Under our coating chamber a spindle runs in two ball bearings, 12 × 28 × 8 mm, inside a round housing. The lower bearing ends level with the housing's end face. We need a cap that keeps the bearings in.

Take that end face as zero. It is 62 mm across, bored 28 mm, with four M4 threads on a 52 mm circle at 45°. The motor's carrier comes under the cap: its rim is 62 mm across and 36 mm inside, and its M4 × 20 screws pass through 6 mm of rim, then the cap, into the housing.

The bearing's inner ring, 17 mm outside, turns; only the outer ring may be touched. The spindle's tip is at −25.5 mm. The motor shaft's tip lies 22 mm below the top of its carrier, and the two tips must not meet. The load is the turning parts and a sample, about 1.5 kg. It stays in room air. Forty a year are enough.

This is a flat ring, so it is laser-cut from 304 sheet and tumbled to take off the burr. No face needs machining.

The thickness follows from the two shafts. Their tips stand apart by the cap's thickness plus 22 − 25.5 mm. Sheet of 3 mm would make them overlap by 0.5 mm; 4 mm leaves a gap of 0.5 mm. The M4 × 20 screws then still have 20 − 6 − 4 = 10 mm in the housing.

The hole is 23 mm. It covers 2.5 mm of the bearing's outer ring all round and stays 3 mm clear of the inner one. The load of 1.5 × 9.81 = 15 N acts only about 5 mm inside the carrier's rim, which backs the cap, so bending is no concern.

Outside, the cap matches its neighbours at 62 mm, with four 4.5 mm holes for the screws.

The part in build123d (millimetres):

```python
"""Bearing cap."""

from math import cos, radians, sin
from build123d import *

LANTERN_CIRCLE = 52
CLEAR = {2: 2.4, 3: 3.4, 4: 4.5, 5: 5.5, 6: 6.6, 8: 9}
MIDDLE = [(0, 0)]
CUT = Mode.SUBTRACT


def polar(r, angle):
    return r * cos(radians(angle)), r * sin(radians(angle))


def circle_of(r, count, start=0):
    return [polar(r, start + 360 * k / count) for k in range(count)]


def rod(d, z0, z1, points=MIDDLE, on=Plane.XY, mode=Mode.ADD):
    with BuildSketch(on.offset(z0)) as sketch:
        with Locations(*points):
            Circle(d / 2)
    extrude(sketch.sketch, z1 - z0, dir=on.z_dir, mode=mode)


def bore(d, z0, z1, points=MIDDLE, on=Plane.XY):
    rod(d, z0, z1, points, on, CUT)


LANTERN_SCREWS = circle_of(LANTERN_CIRCLE / 2, 4, 45)

with BuildPart() as part:
    rod(62, -4, 0)
    bore(23, -4, 0)
    bore(CLEAR[4], -4, 0, LANTERN_SCREWS)

result = part.part
```
